Under the bed of a wafer grinder hangs a plate with the servo motor that turns the chuck. Four M10 bolts hold it, and each passes through one of these parts, which keep the plate at its height.

- Distance to hold: 60.4 mm, from the plate's top to the thin cover sheet that lies against the bed.
- Bolts: 210 × 120 mm apart, each tightened to about 18 kN.
- The plate has slots 11 mm wide and 21 mm long at the bolts. It slides under these parts when the belt is tightened.
- The belt drives with up to 54 N m / 0.0891 m = 606 N at the peak; its tension adds to this sideways pull.
- The motor's shaft must stay parallel to the chuck's.
- The nearest wall is 18.9 mm from a bolt's axis.
- Dry, at 20 to 25 °C.
- 160 a year.

A bolt on its own would be a thin post 60 mm long and would give under the belt's pull. A sleeve clamped round it makes the post stiff.

Each spacer is a plain ring of S235, 25.4 mm outside with an 11 mm hole. Its section is (25.4⁴ − 11⁴) / 10⁴ = 40 times as stiff in bending as a 10 mm bolt. The clamping force of 18 kN on 412 mm² gives 44 MPa, far below yield.

The outside diameter also bridges the plate's slot, with 7.2 mm of bearing on each side, and stays 6.2 mm clear of the nearest wall.

The length is 60.4 mm. The ring is drilled and faced on the lathe, because the four must match: a difference of 0.1 mm over the 120 mm pitch would lean the motor by 0.8 mrad. The flat faces let the plate slide for tensioning. Zinc plating keeps off rust.

CAD program (OpenSCAD, mm):

```openscad
// Motor spacer.

$fn = 96;

SHEET = 1.9;
HALF_INCH = 12.7;
INCH = 25.4;
BED_Z0 = 560;
CHUCK_MOTOR_Z = 485;
BELT_LID_Z = BED_Z0 - SHEET;
CLEAR_10 = 11;

eps = 0.01;

module ring(outer, inner, z0, z1) {
    translate([0, 0, z0])
        difference() {
            cylinder(d = outer, h = z1 - z0);
            translate([0, 0, -eps])
                cylinder(d = inner, h = z1 - z0 + 2 * eps);
        }
}

outer = INCH;
inner = CLEAR_10;
height = BELT_LID_Z - CHUCK_MOTOR_Z - HALF_INCH;

ring(outer, inner, 0, height);
```
